- Shaft of a small motor that spins a roller head round a welding wire. The wire passes through the middle, in a fixed plastic liner 4 mm outside.
- Datum: rear face of the rear bearing, forward positive.
- Bearings 10 x 22 x 6 mm at 0 to 6 and 64 to 70.
- Armature and commutator: 12.04 mm bore, glued on, 6.5 to 61.
- Insulating sleeve of the head: 10 mm bore, glued on, 76 to 92.
- Head: 0.2 kg, mass centre 45 mm ahead of the front bearing's middle.
- 8,800 rpm; torque 0.13 N m, peak 0.35 N m.
- 60 a year.

Strength is no issue: 0.35 N m makes about 2 MPa in a 10 mm tube with a 6 mm bore. Stiffness decides, because the head overhangs at 8,800 rpm. A beam estimate with the head alone puts the first whirl near 29,000 rpm, over three times the top speed.

The 6 mm bore leaves 1 mm all round the liner, so the spinning shaft does not rub it.

The middle is 12 mm across and runs exactly from bearing to bearing. Its ends are the shoulders that both inner rings butt against, so neither clips nor spacers are needed. The bearing journals are 10.01 mm for a light press. Ahead of the front one the shaft drops to 9.96 mm, which lets the bearing slide on and leaves room for glue.

It is turned from bright 42CrMo4 bar and drilled from both ends, 94 mm long.

CAD program (build123d, mm):

```python
"""Puller shaft, along z, forward positive. The rear face of the rear bearing is at z = 20."""

from functools import cache
from build123d import *

SLIP = 0.04  # comes off the shaft in a slip or running fit
BEARING_TIGHT = 0.01  # comes off the seat of an outer ring, and goes on the journal of an inner ring
LEAD_IN = 0.5
BAND_L = 16
BAND_SPIGOT = 10
FRONT_WALL = 84
SHAFT_D = 12
SHAFT_BORE = 6
PULLER_BEARING = (10, 22, 6, 13.8)
SHAFT_END = 112
PROFILES = []


def turn(profile, mode=Mode.ADD):
    """Revolves (diameter, z) points about z."""
    PROFILES.append(profile)
    with BuildSketch(Plane.XZ) as half:
        with BuildLine():
            Polyline(*[(d / 2, z) for d, z in profile], close=True)
        make_face()
    revolve(half.sketch, Axis.Z, mode=mode)


def steps(*lengths, bore=0, edge=LEAD_IN):
    """The profile of (diameter, from, to) lengths in a row, with outer corners and bore mouths chamfered."""
    points = []
    for k, (d, z0, z1) in enumerate(lengths):
        before = lengths[k - 1][0] if k else 0
        after = lengths[k + 1][0] if k + 1 < len(lengths) else 0
        for z, other, way in ((z0, before, 1), (z1, after, -1)):
            ramp = 0 < d - other < 0.1  # leads a bearing onto its journal
            points += [(d - 2 * edge, z), (d, z + way * edge)][::way] if edge and d - other > 2.5 * edge else [(d, z + way * ramp / 2)]
    z0, z1 = lengths[0][1], lengths[-1][2]
    if bore and edge:
        return points + [(bore + 2 * edge, z1), (bore, z1 - edge), (bore, z0 + edge), (bore + 2 * edge, z0)]
    return points + [(bore, z1), (bore, z0)]


@cache
def make_puller_shaft():
    journal, rear, front = PULLER_BEARING[0] + BEARING_TIGHT, BAND_L + BAND_SPIGOT, FRONT_WALL + PULLER_BEARING[2] + 1
    with BuildPart() as shaft:
        turn(steps((journal, rear - 8, rear), (SHAFT_D, rear, FRONT_WALL), (journal, FRONT_WALL, front), (PULLER_BEARING[0] - SLIP, front, SHAFT_END), bore=SHAFT_BORE, edge=0.3))
    return shaft.part


result = make_puller_shaft()
```
